Design the toothed wheel that drives a rubber-treaded track belt on a 38 kg washing robot.

- Belt: 90 mm wide, HTD teeth of 8 mm pitch, 166 of them, round this wheel and an equal one 520 mm away. A guide rib, 10 mm wide and 5 mm high, runs along its middle.
- Datum: the belt's middle plane. The side plates' facing sides are 51.5 mm either way.
- Inboard, a 12 mm motor shaft ends 14.9 mm from the datum. Its 4 × 4 × 16 key is centred 25.9 mm from the datum.
- Outboard, a knurled 20 mm steel stub is pressed in 30 mm deep; its 24 mm collar stops against the wheel 37 mm from the datum. Round the stub, a fixed bearing housing, 54 mm across, reaches in from the side plate to 40.5 mm from the datum.
- Torque 8 N m, peak 12, at 140 rpm, both ways.
- Wet grit, outdoors. Keep it light.
- 600 a year.

The belt's length fixes the teeth: 166 less the 130 on two straight runs of 520 mm leaves 36 for the two half wraps. That is a stock size of ready-hobbed 6061 pulley bar, so the wheel is sawn off and turned while held on its teeth. Casting it would need a tool and still leave the bores to machine.

A groove 12 mm wide, turned to 79 mm, clears the rib. Both faces are recessed 8 mm, which puts the hub's end where the stub's collar stops. The recess, 70 mm across, also takes in the end of the bearing housing, 3.5 mm clear of the hub. Eight 16 mm holes through the web save 320 g and leave at least 4 mm of metal between them.

The stub's bore goes 48 mm deep, so only 26 mm is left to broach for the key. At 12 N m the key presses with 2000 N on about 12 × 1.8 mm, or 93 MPa, which the alloy carries. Anodising protects the teeth from grit.

The model, in CadQuery:

```python
"""Drive wheel."""

import math
import cadquery as cq

CHAMFER = 0.5
SHAFT_D = 12
KEY_W = 4
KEY_TOP = 7.8
BELT_W = 90
RIB_GROOVE_W = 12
RIB_GROOVE_D = 79
WHEEL_TEETH, WHEEL_D, TOOTH_GAP, TOOTH_DEPTH, TOOTH_TIP = 36, 90.3, 5.5, 3.7, 0.8  # HTD 8M
RECESS_D, RECESS = 70, 8
WEB_HOLES, WEB_HOLE_D, WEB_PCD = 8, 16, 53
HUB_L = BELT_W - 2 * RECESS
STUB_D = 20
STUB_BORE_L = 48


def polar(radius, degrees):
    return radius * math.cos(math.radians(degrees)), radius * math.sin(math.radians(degrees))


def turned(points):
    """A turned piece from its (r, z) outline."""
    return cq.Workplane("XZ").polyline(points).close().revolve(360, (0, 0), (0, 1))


def pulley_section():
    """Stock HTD 8M pulley bar, solid and ready hobbed, that drive wheels and idlers are cut from."""
    radius, half_gap, pitch = WHEEL_D / 2, TOOTH_GAP / 2, 360 / WHEEL_TEETH
    root = radius - TOOTH_DEPTH

    # centre of the tip rounding, seen from the middle of a gap
    tip_y = half_gap + TOOTH_TIP
    tip_x = math.sqrt((radius - TOOTH_TIP) ** 2 - tip_y**2)
    tip_angle = math.degrees(math.atan2(tip_y, tip_x))
    dx, dy = polar(TOOTH_TIP, (90 - tip_angle) / 2)
    mid_x, mid_y = tip_x + dx, tip_y - dy

    section = cq.Workplane("XY").moveTo(*polar(radius, pitch / 2 - tip_angle))
    for k in range(WHEEL_TEETH):
        angle = (k + 0.5) * pitch

        def at(x, y):
            return polar(math.hypot(x, y), angle + math.degrees(math.atan2(y, x)))

        section = (
            section.threePointArc(at(mid_x, -mid_y), at(tip_x, -half_gap))
            .lineTo(*at(root + half_gap, -half_gap))
            .threePointArc(at(root, 0), at(root + half_gap, half_gap))
            .lineTo(*at(tip_x, half_gap))
            .threePointArc(at(mid_x, mid_y), polar(radius, angle + tip_angle))
            .threePointArc(polar(radius, angle + pitch / 2), polar(radius, angle + pitch - tip_angle))
        )
    return section.close()


def recess_outline(side, hole):
    return [(r, side * z) for r, z in ((RECESS_D / 2 + CHAMFER, BELT_W / 2), (RECESS_D / 2, BELT_W / 2 - CHAMFER), (RECESS_D / 2, HUB_L / 2), (hole / 2, HUB_L / 2))]


def wheel_blank():
    wheel = pulley_section().extrude(BELT_W / 2, both=True)
    web_holes = (
        cq.Workplane("XY")
        .polarArray(WEB_PCD / 2, 180 / WEB_HOLES, 360, WEB_HOLES)
        .circle(WEB_HOLE_D / 2)
        .extrude(BELT_W, both=True)
    )
    wheel = wheel.cut(web_holes)
    for side in (-1, 1):
        wheel = wheel.cut(turned([(0, side * BELT_W / 2), *recess_outline(side, 0)]))
    rib_groove = (
        cq.Workplane("XY")
        .circle(WHEEL_D)
        .circle(RIB_GROOVE_D / 2)
        .extrude(RIB_GROOVE_W / 2, both=True)
    )
    return wheel.cut(rib_groove)


STUB_BORE = [(STUB_D / 2 + CHAMFER, HUB_L / 2), (STUB_D / 2, HUB_L / 2 - CHAMFER), (STUB_D / 2, HUB_L / 2 - STUB_BORE_L)]

end, floor = HUB_L / 2, HUB_L / 2 - STUB_BORE_L
SHAFT_BORE = [(SHAFT_D / 2, floor), (SHAFT_D / 2, CHAMFER - end), (SHAFT_D / 2 + CHAMFER, -end)]

keyway = cq.Workplane("XY", origin=(0, 0, -end)).box(
    KEY_TOP, KEY_W, HUB_L - STUB_BORE_L, centered=(False, True, False)
)
result = (
    wheel_blank()
    .cut(turned([(0, end), *STUB_BORE, *SHAFT_BORE, (0, -end)]))
    .cut(keyway)
)
```
